This piece closes the rear of a toy washing machine's drum and carries the whole drum on its shaft. Take the drum's axis and the front face of the fixed plate behind it as datum. Eight staves stand 40 mm from the axis, 45 degrees apart, with their rear ends 5.8 mm ahead of that face. Four have one central peg and four have two pegs, 8 mm to each side; all are 3.1 mm long and 4.34 mm across, 4.46 mm over two lands. The six-pointed shaft, 5.75 mm over its points, ends 12.2 mm ahead of the face. A fixed bar, 46.4 mm below the axis, reaches 3.2 mm ahead of it. The drum turns at 366 rpm, with up to 0.09 N m of torque and 190 N mm of bending. Other pieces of the kit should plug in on an 8 mm grid. Yearly need: 20,000.

The piece must hold eight staves square to one slim shaft, so the length of its hub matters most. The hub is 9.2 mm across and 12 mm long, and ends 0.2 mm short of the fixed plate, so it also stops the drum from moving rearward.

The disc is 3.2 mm thick, which takes the 3.1 mm pegs. Its radius is 44.4 mm. That leaves 2 mm over the fixed bar, which the disc overlaps by 0.6 mm in depth.

Each stave position has three holes, so either end of a stave fits anywhere. A further 56 holes on the 8 mm grid take other blocks. The rows beside the hub set its diameter: a 6.4 mm plate stood on edge there reaches to 4.8 mm from the axis. A 10 mm hub, as wide as the kit's shaft tubes, would have a radius of 4.97 mm at the disc and clash with the plate by 0.17 mm. At 9.2 mm across, the hub clears the plate by 0.2 mm and keeps about 1.5 mm of wall round the bore.

ABS suits the press fits. The web is 1.8 mm, with a tube round each hole. The star bore grips two points of the shaft over its rear 6.2 mm and is drafted ahead of that, so the long core pin releases. Only those 6.2 mm hold the drum square, not the hub's whole 12 mm: ahead of them the bore stands 0.05 to 0.1 mm clear of each point. At the four points that aren't gripped the shaft has 0.03 mm a side, so the drum can lean by 0.06 / 6.2, about 1 mm in 100 mm.

The part in CadQuery (millimetres):

```python
"""Drum back. The kit's round plate: holes on the grid, a ring of holes for the staves, and a hub for a shaft. It closes the drum.

The origin is on the drum's axis in the disc's middle plane, 4.2 mm ahead of the fixed plate's front face; z points to the front."""

from math import acos, cos, degrees, hypot, radians, sin, tan
import cadquery as cq

PITCH = 8
HOLE = 4.4
PEG_LENGTH, LEAD_IN = 3.1, 0.4
TUBE = 7  # outside of the tubes round the holes
RIM = 1.5
DRAFT = 1
STRIP_THICK = 3.2
STRIP_RECESS = 0.7
STAR_ROOT, STAR_APEX, SHAFT_D = 1.95, 3.25, 5.75
STAR_GRIP, STAR_SLIP, STAR_PLAY = 0.03, 0.03, 0.04  # a side: at the two points on x, at the other four, at the flanks
DRUM_R = 5 * PITCH
BACK_R = 44.4  # clears the fixed bar below by 2
HUB_FRONT, HUB_REAR = 8, -4  # from the back's middle plane
HUB_D = 9.2  # clears a plate stood on edge in the next row of holes by 0.2


def polar(radius, angle):
    return radius * cos(radians(angle)), radius * sin(radians(angle))


def line_of(count):
    return [(k - (count - 1) / 2) * PITCH for k in range(count)]


def grid(columns, rows):
    return [(x, y) for x in line_of(columns) for y in line_of(rows)]


def turned(*profile):
    """A solid of revolution about z, from (radius, z) corners."""
    return cq.Workplane("XZ").polyline(profile).close().revolve(360, (0, 0, 0), (0, 1, 0))


def post(diameter, root, tip, draft=DRAFT):
    """A drafted post of that diameter at the height root, narrowing to the height tip."""
    return turned((0, root), (diameter / 2, root), (diameter / 2 - abs(tip - root) * tan(radians(draft)), tip), (0, tip))


def tube(diameter, thick):
    """The solid round a hole, drafted both ways from the block's middle plane."""
    tip = diameter / 2 - thick / 2 * tan(radians(DRAFT))
    return turned((0, -thick / 2), (tip, -thick / 2), (diameter / 2, 0), (tip, thick / 2), (0, thick / 2))


def star(z, slip, play, grip=0.0, spread=0.0):
    """The bore's six-point section at the height z, with slip at the points, play at the flanks and grip at the two points on x; spread widens it all round."""
    root, apex = STAR_ROOT + play, STAR_APEX + 2 * play
    x, y = polar(root, 30)
    flank = apex * y / hypot(apex - x, y)  # from the axis
    lean = acos(flank / apex)
    root *= 1 + spread / flank
    flank += spread

    section = cq.Workplane("XY", origin=(0, 0, z)).moveTo(*polar(root, -30))
    for k in range(6):
        r = SHAFT_D / 2 + (-grip if grip and k % 3 == 0 else slip) + spread
        half = degrees(lean - acos(flank / r))
        section = (
            section.lineTo(*polar(r, 60 * k - half))
            .threePointArc(polar(r, 60 * k), polar(r, 60 * k + half))
            .lineTo(*polar(root, 60 * k + 30))
        )
    return section.close()


def star_bore(body, start, end, seat):
    """Cuts the star bore, with a lead-in at both ends. It grips from the start to a peg's length past the height seat and is drafted beyond."""
    high = seat + PEG_LENGTH
    slip, play = STAR_SLIP + 0.02, STAR_PLAY + 0.02
    spread = (end - high) * tan(radians(DRAFT / 2))
    flare = cq.Solid.makeLoft([star(high, slip, play).val(), star(end, slip, play, spread=spread).val()], True)
    body = body.cut(star(start, STAR_SLIP, STAR_PLAY, STAR_GRIP).extrude(high - start)).cut(cq.Workplane(obj=flare))
    for z, way in ((start, 1), (end, -1)):
        body = body.cut(turned((0, z), (STAR_ROOT + LEAD_IN, z), (0, z + way * (STAR_ROOT + LEAD_IN))))
    return body


def block(radius, holes, thick, web):
    """A round block of the kit: a rim, a web in the middle plane and a tube round each hole."""
    body = tube(2 * radius, thick)
    for way in (1, -1):
        body = body.cut(post(2 * (radius - RIM), way * thick / 2, way * web / 2))
    around = tube(TUBE, thick).val()
    tubes = cq.Workplane("XY").pushPoints(holes).eachpoint(lambda loc: around.moved(loc))
    bores = cq.Workplane("XY", origin=(0, 0, -thick)).pushPoints(holes).circle(HOLE / 2).extrude(2 * thick)
    return body.union(tubes).cut(bores)


def station(angle, across):
    """Where a stave at that angle has an end peg."""
    (x, y), (dx, dy) = polar(DRUM_R, angle), polar(across, angle + 90)
    return x + dx, y + dy


rim = [station(angle, across) for angle in range(0, 360, 45) for across in line_of(3)]
field = [at for at in grid(9, 9) if 0 < hypot(*at) < DRUM_R - TUBE + 0.5]
back = block(BACK_R, rim + field, thick=STRIP_THICK, web=STRIP_THICK - 2 * STRIP_RECESS)
for end in (HUB_FRONT, HUB_REAR):
    back = back.union(post(HUB_D, 0, end))

result = star_bore(back, HUB_REAR, HUB_FRONT, HUB_REAR + PEG_LENGTH)
```
